Cross ties and a switch cabinet have to be bolted to the sides of closed square posts, 177.8 mm wide with 6.35 mm walls and a flat of 152 mm between the rounded corners. Design the piece on the post that receives the bolts. Measured from its centre, the four M12 bolts sit at ±57 mm across and ±45 mm in height. Ties come with 12.7 mm end plates and 25 mm long bolts; the cabinet's 1.9 mm wall comes with 16 mm bolts. A tie pulls or pushes with up to 3.4 kN. The cabinet weighs 80 kg, centred 310 mm out from the face it is bolted to. One robot has eight of these places, which makes 240 a year, all indoors.

Nobody can hold a nut inside a closed post, and its 6.35 mm wall gives an M12 thread fewer than four turns. So the thread goes into a welded-on plate.

S235 welds to the post without trouble. At 15.88 mm thick the plate takes both bolts: 12.3 mm of thread behind a tie's end plate, 14.1 mm behind the cabinet wall, and neither tip reaches the post. Loads are small. The cabinet's 243 N m, over rows 90 mm apart, pulls 1.35 kN on each upper bolt.

The outline is 150 x 130 mm, which stays on the post's flat and leaves 18 to 20 mm from bolt centre to edge. It is laser-cut; the four holes are then drilled and tapped in a jig, so any tie fits any post.

The part in FreeCAD (millimetres):

```python
"""Tie pad."""

import FreeCAD as App
import Part
from FreeCAD import Vector

SIDES = (-1, 1)


def four(dx, dy, x=0, y=0):
    return [(x + i * dx, y + j * dy) for j in SIDES for i in SIDES]


T16 = 15.88
TIE_PLATE, TIE_BOLTS = (150, 130), four(57, 45)


def drill(piece, places, d, depth):
    holes = [Part.makeCylinder(d / 2, depth, Vector(x, y, 0)) for x, y in places]
    return piece.cut(holes)


def plate(size, t, holes=(), d=0, corner=6):
    width, height = size
    piece = Part.makeBox(width, height, t, Vector(-width / 2, -height / 2, 0))
    uprights = [e for e in piece.Edges if e.BoundBox.ZLength > t / 2]
    piece = piece.makeFillet(corner, uprights)
    if holes:
        piece = drill(piece, holes, d, t)
    return piece


def make_tie_pad():
    return plate(TIE_PLATE, T16, TIE_BOLTS, 12)


result = make_tie_pad()
Part.show(result)
```
